The weaving head of a welding carriage hangs on a 20 mm pin, and this piece joins the head's plate to that pin so that the head comes off by hand. With its datum on the plate's rear face at the weave axis's height, the pin runs parallel to the plate, 32.1 mm behind it and 6 mm up, and is 20 mm long; a lever with an M8 stud 16 mm long presses from above on a flat 8.5 mm over the pin's axis, the floor of a notch 10 mm long with its middle 10.5 mm from the pin's root, and the lip beyond the notch keeps a slack head on; the plate is 9 mm thick, ends at 28 mm height and takes two M6 × 20 screws at −5 and 19 mm. Between the slide behind the pin and the head's motor cover there are 22 mm along the pin, the torch's 30 N acts 64 mm in front of the datum and 92 mm to the side, the head adds 20 N at 40 mm to the side, and 300 are made a year.

The gap allows 22 mm, so the block is 21 mm thick and grips the pin over its full 20 mm. It is milled from 6061 bar, and a reamed 20 mm bore lets the head slide on and off without rocking.

The M8 thread for the lever runs from the top straight down to the bore. With the top level with the plate at 28 mm and the pin's crown at 16 mm, it has 12 mm of thread, one and a half diameters, which suits aluminium that is clamped often.

Seen along the weave axis, the load twists the joint with the plate by 30 × 0.092 + 20 × 0.04 = 3.6 N m. Two M6 screws 24 mm apart share it at about 150 N each, well within what their clamping friction holds. They reach 11 mm into the block, and their core holes stop 6 mm short of the bore. Behind the pin 4.9 mm of wall remains, and 10 mm below it.

The part in CadQuery (millimetres):

```python
"""Head block."""

import cadquery as cq

PITCH = {3: 0.5, 4: 0.7, 5: 0.8, 6: 1, 8: 1.25, 10: 1.5}
LEAD_IN = 0.5
SLIDE_W = 56
SLIDE_T = 22
CROSS_L = 240
HEIGHT_L = 100
CROSS_AT = cq.Vector(-142, 135, 207)
END_T = 6
HEIGHT_AT = cq.Vector(CROSS_AT.x, CROSS_AT.y - CROSS_L - END_T - SLIDE_T / 2, 230)
SADDLE_TOP = 19
HEAD_PIN = 20
PAD_T, PAD_GAP = 3.8, 0.3
HEAD_AT = cq.Vector(HEIGHT_AT.x + SLIDE_W / 2 + PAD_GAP + PAD_T, -192, 174)
HEAD_Z = (-42, 28)
PIN_AT = HEIGHT_AT + cq.Vector(0, -SADDLE_TOP, -HEIGHT_L / 2) - HEAD_AT
BLOCK_X, BLOCK_T, BLOCK_Z = -47, 21, -14
BLOCK_SCREWS = (-5, 19)


def tap(part, plane, points, d, depth):
    """A blind thread, with its core hole three pitches deeper."""
    return (
        part.copyWorkplane(plane)
        .pushPoints(points)
        .cboreHole(d - PITCH[d], d, depth, depth + 3 * PITCH[d])
    )


part = (
    cq.Workplane("XY", origin=(BLOCK_X, 0, BLOCK_Z))
    .box(-BLOCK_X, BLOCK_T, HEAD_Z[1] - BLOCK_Z, centered=(False, True, False))
    .edges("|Y and <X")
    .fillet(3)
)

# A fitting bore with its lead-in.
part = (
    part.copyWorkplane(cq.Workplane("ZX", origin=(0, BLOCK_T / 2, 0)))
    .pushPoints([(PIN_AT.z, PIN_AT.x)])
    .cskHole(HEAD_PIN, HEAD_PIN + 2 * LEAD_IN, 90)
)

part = (
    part.copyWorkplane(cq.Workplane("XY", origin=(0, 0, HEAD_Z[1])))
    .pushPoints([(PIN_AT.x, 0)])
    .hole(8, HEAD_Z[1] - PIN_AT.z)
)

part = tap(part, cq.Workplane("YZ"), [(0, z) for z in BLOCK_SCREWS], 6, 13)

result = part
```
